- Under each motor of a crop-spraying drone hangs a thin tube with a nozzle at its end. This part holds the tube square to the flat lid above it.
- Datum: lid's underside at the tube's axis, z downward.
- Tube: 16 mm outside, 135 mm long, starting at z = 0.
- Lid: 3 mm of metal with two M3 threads at y = ±15.
- Room: a lamp begins 34 mm from the axis on one side. The tube's last 15 mm belong to the nozzle.
- Load: tube and nozzle weigh about 55 g. Rotors shake them at up to 65 Hz, and they lie level when the drone is stowed.
- Environment: crop chemicals, sun and rinsing water.
- 1,800 a year.

The weight is small but hangs far out and shakes, so the tube needs a long grip more than a strong one. The boot holds it over 61 mm, almost half its length, in a bore of 16.4 mm at the tight end, with room for adhesive.

Glass-filled nylon is stiff, and 1,800 a year pay for a simple mould. The boot is moulded upright on one core pin and gated at the flange. The bore therefore opens by 0.5° toward the lid, and the outside narrows from 23 to 21.4 mm before its end bevel. Up to that bevel the wall is 2.5 to 2.8 mm.

The flange is 37 mm across and 3 mm thick. The screws sit 15 mm from the axis, where their heads just clear the body, and the flange ends well short of the lamp.

The part in FreeCAD (millimetres):

```python
"""Stem boot. z from the lid, toward the nozzle."""

import math
import FreeCAD as App
import Part
from FreeCAD import Vector

CLEAR = {3: 3.4, 4: 4.5, 5: 5.5}
TUBE_FIT = 0.2
STEM_D = 16
BOOT_D, BOOT_L, BOOT_FLANGE, BOOT_T, BOOT_SCREWS = 23, 61, 37, 3, 30


def tan(degrees):
    return math.tan(math.radians(degrees))


def section(points):
    """A half section (radius, z) to revolve about z."""
    corners = [Vector(x, 0, z) for x, z in points]
    return Part.Face(Part.makePolygon(corners + corners[:1]))


BOOT_HOLES = [(0, s * BOOT_SCREWS / 2) for s in (1, -1)]

r = STEM_D / 2 + TUBE_FIT
boot = section([
    (r + BOOT_L * tan(0.5), 0),
    (BOOT_FLANGE / 2, 0),
    (BOOT_FLANGE / 2 - 0.2, BOOT_T),
    (BOOT_D / 2, BOOT_T),
    (BOOT_D / 2 - 0.8, BOOT_L - 4),
    (r + 1.5, BOOT_L),
    (r, BOOT_L),
]).revolve(Vector(0, 0, 0), Vector(0, 0, 1), 360)
for x, y in BOOT_HOLES:
    boot = boot.cut(Part.makeCylinder(CLEAR[3] / 2, BOOT_T + 2, Vector(x, y, -1)))

result = boot
Part.show(result)
```
